Hanging from a 2 mm pin on a box's lid, this flap drops over a staple on the body and keeps the lid shut; it must turn with the pin, which moves stiffly in two eyes 16.6 mm apart. The pin's axis is 2.7 mm in front of the flat wooden front; the staple's ring, 8.8 mm high outside and 2.8 mm wide, is centred 22 mm below the axis and 3.5 mm in front of the wood, and a 4 mm padlock shackle passes through its 6.4 mm bore in front of the flap. A pull of 20 N on the lid may lift it by 2 mm at most, one finger must swing the flap free with 5 N, and 2,000 are needed a year.

It is C260 brass sheet, 0.91 mm thick, ductile enough to curl. At 2,000 a year laser cutting avoids a blanking die. The top is rolled through 295 degrees to a bore of 1.92 mm, so it grips the 2 mm pin. The width of 16 mm leaves 0.3 mm to each eye.

The slot is 4.2 x 9.8 mm, centred 22 mm below the axis. It clears the ring by 0.7 mm at the sides and by at least 0.4 mm at its ends throughout the swing. Where the flap lies, the ring's half-height is 3.6 mm, so the lid lifts 4.9 - 3.6 = 1.3 mm. In front, 5.6 mm of the bore stays free for the shackle.

The tongue ends 34 mm below the axis. Its tip curves forward by 25 degrees and stands about 2 mm off the wood for a fingertip.

At the roll, 20 N acts 1.4 mm off the axis: 28 N mm on a 16 x 0.91 mm section, or 13 MPa.

The part in CadQuery (millimetres):

```python
"""Hasp flap. The pin's axis is x; the roll curls forward from the plate."""

from math import cos, radians, sin
import cadquery as cq

PIN_BORE = 1.92  # roll and eyes are wrapped on a smaller mandrel, and the pin springs them open
FLAP_W, FLAP_T, FLAP_DROP = 16, 0.91, 34
ROLL_R, ROLL_ANGLE = PIN_BORE / 2, 295  # the pin is driven into the roll, and turns with it
SHOULDER_DROP, TAB_L, WAIST_W, WAIST_DROP = 8.5, 25, 10.5, 11
SLOT_W, SLOT_L, SLOT_R, SLOT_DROP = 4.2, 9.8, 0.5, 22
LIP_R, LIP_ANGLE = 4, 25  # the tongue's tip curves off the wood, for a fingertip
LIP_DROP = SLOT_DROP + SLOT_L / 2 + 2 * FLAP_T

plate_y = ROLL_R + FLAP_T / 2
bend_r = LIP_R + FLAP_T / 2
lip_angle = radians(LIP_ANGLE)
bend_drop = bend_r * sin(lip_angle)

path = (
    cq.Workplane("YZ")
    .moveTo(plate_y, 0)
    .lineTo(plate_y, -LIP_DROP)
    .tangentArcPoint((-bend_r * (1 - cos(lip_angle)), -bend_drop))
    .polarLine((FLAP_DROP - LIP_DROP - bend_drop) / cos(lip_angle), -90 - LIP_ANGLE)
    .wire()
)
strip = cq.Workplane("XY").moveTo(0, plate_y).rect(2 * FLAP_W, FLAP_T).sweep(path)

front = cq.Workplane("XZ", origin=(0, FLAP_W, 0))
slot = (
    front.moveTo(0, -SLOT_DROP)
    .rect(SLOT_W, SLOT_L)
    .extrude(2 * FLAP_W)
    .edges("|Y")
    .fillet(SLOT_R)
)
tab = (
    front.moveTo(0, TAB_L / 2 - FLAP_DROP)
    .slot2D(TAB_L, FLAP_W, 90)
    .extrude(2 * FLAP_W)
)
outline = (
    cq.Workplane("XZ", origin=(0, FLAP_W, 0))
    .polyline([
        (-FLAP_W / 2, 0), (-FLAP_W / 2, -SHOULDER_DROP), (-WAIST_W / 2, -WAIST_DROP),
        (WAIST_W / 2, -WAIST_DROP), (FLAP_W / 2, -SHOULDER_DROP), (FLAP_W / 2, 0),
    ])
    .close()
    .extrude(2 * FLAP_W)
    .union(tab)
    .cut(slot)
)

roll = (
    cq.Workplane("XY")
    .moveTo(0, plate_y)
    .rect(FLAP_W, FLAP_T)
    .revolve(ROLL_ANGLE, (0, 0, 0), (1, 0, 0))
)

result = strip.intersect(outline).union(roll)
```
